An in-line fitting between a vacuum wand's hose and the house vacuum tube, where the hose's static charge goes to ground.
- Wand side: polyurethane hose, 3.18 mm bore, 4.76 mm outside.
- House side: flexible tube of 3.2 mm bore.
- Ground lead: M5 ring terminal 0.8 mm thick, a lock washer 0.5 mm thick when flat, and an M5 nut 4.7 mm high, tightened to 1 N·m. All three go on from the house side before the tube does.
- Air passage at least 1.5 mm, at up to 80 kPa below the room.
- A 10 N tug on either tube.
- Lies loose on a cleanroom bench, wiped with dilute isopropanol.
- Yearly need: 3,000.

Since the nut has to travel over the house-side barb, that barb must be slimmer than an M5 nut's bore of about 4.1 mm. Ridges of 3.8 mm pass through it and still stretch a 3.2 mm tube. I use the same three-ridged stem on both ends.

Between them sit a hexagon of 10 mm, 5 mm high, to hold against the spanner, and an M5 stud 7.5 mm long. The stud starts with a plain 5 mm pilot that centres terminal and washer. At 1.15 mm it is shorter than their 1.3 mm stack, so the nut clamps them and not the pilot.

The weakest section under the nut's pull is the thread's relief, 3.9 mm round a 1.8 mm bore, 9.4 mm². The nut pulls about 1,000 N, so it sees some 106 MPa, which 303 stainless steel carries. The piece is turned from hexagon bar, drilled from both ends because it is 34.5 mm long, then tumbled and passivated. The tug is to be tested.

CAD program (CadQuery, mm):

```python
"""Ground adapter."""

import cadquery as cq

PORT_D = 1.8
HEX_AF = 10
HEX_ROUND_D = 11
BARB_D, RIDGE_D, BARB_TIP_D, RIDGES, RIDGE_PITCH, BARB_L = 3.3, 3.8, 2.9, 3, 2.8, 11
STUD_D, STUD_PITCH, STUD_L, STUD_RELIEF_D, STUD_RELIEF_L, ADAPTER_HEX_H = 5, 0.8, 7.5, 3.9, 1.2, 5  # M5
STUD_PILOT_L = 1.15  # centres lug and washer


def half_profile(steps):
    """The outline between an axis and a list of (diameter, place along the axis), to be revolved."""
    points = [(0, steps[0][1]), *[(d / 2, at) for d, at in steps], (0, steps[-1][1])]
    return cq.Workplane("XZ").polyline(points).close()


def barb_steps(root):
    """The ridged hose stem, from its tip down to z = root."""
    tip, flank = root + BARB_L, (RIDGE_D - BARB_D) / 2
    steps = [(BARB_TIP_D, tip)]
    for ridge in range(1, RIDGES + 1):
        z = tip - ridge * RIDGE_PITCH
        steps += [(RIDGE_D, z + 2 * flank), (RIDGE_D, z + flank), (BARB_D, z)]
    return steps + [(BARB_D, root)]


def hexagon(height):
    """The spanner flats of a fitting, with their corners turned off."""
    round_bar = cq.Workplane("XY").circle(HEX_ROUND_D / 2).extrude(height)
    return (
        cq.Workplane("XY")
        .polygon(6, HEX_AF, circumscribed=True)
        .extrude(height)
        .intersect(round_bar)
        .rotate((0, 0, 0), (0, 0, 1), 30)
    )


def thread_steps(d, pitch, length, relief_d, relief_l):
    """A male thread with its chamfer and relief, from its end down to the shoulder at 0."""
    return [(d - 1.4 * pitch, length), (d, length - 0.7 * pitch), (d, relief_l), (relief_d, relief_l), (relief_d, 0)]


ADAPTER_STUD = [*[(d, z + STUD_PILOT_L) for d, z in thread_steps(STUD_D, STUD_PITCH, STUD_L - STUD_PILOT_L, STUD_RELIEF_D, STUD_RELIEF_L)],
                (STUD_D, STUD_PILOT_L), (STUD_D, 0)]

barb = half_profile(barb_steps(ADAPTER_HEX_H)).revolve(360, (0, 0, 0), (0, 1, 0))
stud = half_profile([(d, -z) for d, z in barb_steps(STUD_L) + ADAPTER_STUD]).revolve(360, (0, 0, 0), (0, 1, 0))

adapter = (
    hexagon(ADAPTER_HEX_H)
    .union(barb)
    .union(stud)
    .faces(">Z")
    .workplane()
    .hole(PORT_D)
)

result = adapter
```
